The table is the moving half of a small air slide and carries an arm. Datum, when parked: x from the fixed body's front end, y from the centre plane, z from the body's mounting face.

- Below: the body's top is at z 10.7.
- Guide: two outer rails, 3.9 x 4 x 50 mm, tops at z 16, outer faces at y ±7.6, M2 threads at y ±6 and x 4.7, 24.7 and 44.7. The rail at -y must shift sideways for preload.
- Arm plate at z 20: M3 at x 10 and 30, y ±10, where the plate uses three and leaves the hole at x 10, y 10 spare; 2.5 mm dowels at x 20, y ±11.
- End plate at x -1.5: M2.5 at y ±12, z 15.5.
- Stop block at y 16: M2.5 at x 33.85 and 40.35, z 14.7.
- The arm's foot stands at y -16.3.
- Load at the guide's rollers: 5 N·m tipping, 4.9 N·m twist.
- 200 a year; clean room, no paint.

Every gram here is lifted and stopped, so the table is aluminium 6061-T6, milled from bar and clear anodised.

It is a block 52 x 32 x 8.3 mm with a channel for the rails along its underside. The bottom is at z 11.7, 1 mm above the body. The web over the channel is about 4 mm thick and takes the rail screws in counterbores 2.2 mm deep, so their heads lie below the face that the arm plate sits on.

The channel is 0.3 mm wider on the -y side. That rail is pushed inwards by two set screws through the side wall, between its fixing screws, and then tightened. The other rail rests against its wall, which keeps the guide straight.

The sides stay at y ±16, which leaves 0.3 mm to the arm's foot, so only the dowels place the arm. The channel and outline are cut first, and the other faces are drilled from them.

The part in CadQuery (millimetres):

```python
"""Slide table."""

from math import radians, tan
import cadquery as cq

PITCH = {1.6: 0.35, 2: 0.4, 2.5: 0.45, 3: 0.5, 4: 0.7}  # ISO 261 coarse
CLEARANCE = {2: 2.2, 2.5: 2.7, 3: 3.2, 4: 4.3}  # ISO 273 fine
COUNTERBORE = {2: 4, 2.5: 4.8, 3: 5.8}
DRILL_POINT = 140
LEAD_IN, REAM_STOCK, REAM_ROOM = 0.3, 0.2, 0.5
DOWEL_D = 2.5
DOWEL_IN = 4
DOWEL_MOUTH = 3
DOWEL_PRESS = 2.485
SLIDE_W, SLIDE_H = 32, 20
SIDE = SLIDE_W / 2
RELIEF_W = 5.6
RELIEF_DEPTH = 0.3
TABLE_GAP, TABLE_L, TABLE_Z, TABLE_CHAMFER = 1.5, 52, 11.7, 2
TABLE_HOLE_X, TABLE_HOLE_Y, TABLE_DOWELS = (10, 30), 10, [(20, -11), (20, 11)]
END_T = 5
END_SCREW_Y, END_SCREW_Z = 12, 15.5
GUIDE_X = -0.3
GUIDE_Z = 14
RAIL_GAP = 0.5
RAIL_W = 6.4
OUTER_W, OUTER_H, OUTER_SCREW_Y = 3.9, 4, 6
OUTER_SCREW_X, PRELOAD_X = ([GUIDE_X + x for x in along] for along in ((5, 25, 45), (15, 35)))
OUTER_SCREW_SUNK = 2.2
PRELOAD_GAP = 0.3
CHANNEL_Y, CHANNEL_Z = RAIL_W / 2 + RAIL_GAP + OUTER_W, GUIDE_Z + OUTER_H / 2
BLOCK_X = 37.1
BLOCK_Z = 14.7
BLOCK_OUT = 8.3
BLOCK_PITCH = 6.5
HEAD_SUNK = 2.5  # counterbore depth of the M2.5 screws
PLATE_T = 3.5
PLATE_SUNK = 2  # counterbores: the screws only clamp, and the dowels locate


def point_length(d):
    return d / 2 / tan(radians(DRILL_POINT / 2))


def tap_drill(size):
    return round(size - PITCH[size], 2)


def tap_drill_depth(size, thread):
    return round(thread + 1.5 * PITCH[size] + 0.1, 1)


def thread_depth(size, length, grip):
    """Tapped depth for a screw of that length through that grip."""
    return round(length - grip + 1.5 * PITCH[size] + 0.1, 1)


def turned(points):
    """A hole's shape from its half profile of (radius, height) points."""
    return cq.Workplane("XZ").polyline(points).close().revolve(360, (0, 0, 0), (0, 1, 0)).val()


def tapped(size, thread):
    drill, depth = tap_drill(size), tap_drill_depth(size, thread)
    return turned([
        (0, 0),
        (size / 2, 0),
        (size / 2, -thread),
        (drill / 2, -thread),
        (drill / 2, -depth),
        (0, -depth - point_length(drill)),
    ])


def dowel_hole(d, depth):
    drill = DOWEL_D - REAM_STOCK
    return turned([
        (0, 0),
        (DOWEL_MOUTH / 2, 0),
        (d / 2, -(DOWEL_MOUTH - d) / 2),
        (d / 2, -depth),
        (drill / 2, -depth),
        (drill / 2, -depth - REAM_ROOM),
        (0, -depth - REAM_ROOM),
    ])


def block(x, y, z):
    return cq.Workplane(origin=(x[0], y[0], z[0])).box(
        x[1] - x[0], y[1] - y[0], z[1] - z[0], centered=False
    )


BLOCK_THREAD = thread_depth(2.5, 10, BLOCK_OUT - HEAD_SUNK)
END_THREAD = thread_depth(2.5, 8, END_T - HEAD_SUNK)
FOOT_THREAD = thread_depth(3, 6, PLATE_T - PLATE_SUNK)

foot_hole = tapped(3, FOOT_THREAD)
table_dowel = dowel_hole(DOWEL_PRESS, DOWEL_IN)
end_hole = tapped(2.5, END_THREAD)
block_hole = tapped(2.5, BLOCK_THREAD)

top = cq.Workplane("XY", origin=(0, 0, SLIDE_H))
end = cq.Workplane("ZY", origin=(-TABLE_GAP, 0, END_SCREW_Z))
block_side = cq.Workplane("ZX", origin=(BLOCK_X, SIDE, BLOCK_Z))
preload_side = cq.Workplane("XZ", origin=(0, -SIDE, GUIDE_Z))

table = (
    block((-TABLE_GAP, TABLE_L - TABLE_GAP), (-SIDE, SIDE), (TABLE_Z, SLIDE_H))
    .edges("|X and >Z")
    .chamfer(TABLE_CHAMFER)
    .cut(block((-TABLE_GAP, TABLE_L), (-CHANNEL_Y - PRELOAD_GAP, CHANNEL_Y), (TABLE_Z, CHANNEL_Z)))
    .edges("|X and <Z")
    .filter(lambda e: abs(e.Center().y) < SIDE - LEAD_IN)
    .chamfer(LEAD_IN)
    .cut(block((-TABLE_GAP, TABLE_L), (-RELIEF_W / 2, RELIEF_W / 2), (SLIDE_H - RELIEF_DEPTH, SLIDE_H)))
)
table = (
    table.copyWorkplane(top)
    .pushPoints([(x, s * OUTER_SCREW_Y) for x in OUTER_SCREW_X for s in (-1, 1)])
    .cboreHole(CLEARANCE[2], COUNTERBORE[2], OUTER_SCREW_SUNK, SLIDE_H - CHANNEL_Z)
    .copyWorkplane(top)
    .pushPoints([(x, s * TABLE_HOLE_Y) for x in TABLE_HOLE_X for s in (-1, 1)])
    .cutEach(lambda loc: foot_hole.moved(loc), True)
    .copyWorkplane(top)
    .pushPoints(TABLE_DOWELS)
    .cutEach(lambda loc: table_dowel.moved(loc), True)
    .copyWorkplane(end)
    .pushPoints([(0, s * END_SCREW_Y) for s in (-1, 1)])
    .cutEach(lambda loc: end_hole.moved(loc), True)
    .copyWorkplane(block_side)
    .pushPoints([(0, s * BLOCK_PITCH / 2) for s in (-1, 1)])
    .cutEach(lambda loc: block_hole.moved(loc), True)
    .copyWorkplane(preload_side)
    .pushPoints([(x, 0) for x in PRELOAD_X])
    .hole(2.5, SIDE - CHANNEL_Y)
)

result = table
```
